Background: the two handles of a gas cylinder trolley rise as parallel tubes. If the user pulls on one only, it bends and twists away from the other. A crossbar ties them together.

- Handle tubes are 32 mm in diameter with their centre lines 358 mm apart. The bar meets both square and is fixed to them.
- One grip may be pulled back with 300 N while the other is free; take up to half of that as passing through the bar.
- A cylinder's collar ends about 70 mm below the bar's centre line.
- Stands outdoors; water must not collect inside.
- 2,000 a year.

Half the pull, 150 N, acting over the 163 mm from the bar's middle to the handle's face, gives 24 Nm at each end. A 25 × 1.5 mm tube has 614 mm³, so the stress is 40 MPa in S235. Twist at the welds comes on top and should be tested on one grip.

The tube is sawn, and its ends are milled to a 32 mm hollow so that they sit on the handles with hardly any gap to fill. At 25 mm across, the bar wraps 6 mm round each handle, which makes it 338 mm long over the tips.

Being narrower than the handles, it leaves their flanks free for the weld. A 3 mm hole in the middle of the underside lets air out during welding and lets water drain. The bar's underside stays well clear of the collar.

CAD program (CadQuery, mm):

```python
"""Crossbar."""

import cadquery as cq

UPRIGHT_X = 198
UPRIGHT_T = 3
TUBE_D = 32
HANDLE_X = UPRIGHT_X - UPRIGHT_T - TUBE_D / 2
CROSSBAR_D = 25
CROSSBAR_WALL = 1.5
COPE_DEPTH = 6
CROSSBAR_L = 2 * (HANDLE_X - TUBE_D / 2 + COPE_DEPTH)
VENT_D = 3  # lets air out while welding, and water afterwards

bar = (
    cq.Workplane("YZ")
    .circle(CROSSBAR_D / 2)
    .circle(CROSSBAR_D / 2 - CROSSBAR_WALL)
    .extrude(CROSSBAR_L / 2, both=True)
)
handles = (
    cq.Workplane("XY")
    .pushPoints([(-HANDLE_X, 0), (HANDLE_X, 0)])
    .circle(TUBE_D / 2)
    .extrude(TUBE_D / 2, both=True)
)
vent = (
    cq.Workplane("XY", origin=(0, 0, -CROSSBAR_D / 2))
    .circle(VENT_D / 2)
    .extrude(CROSSBAR_D / 4, both=True)
)

result = bar.cut(handles).cut(vent)
```
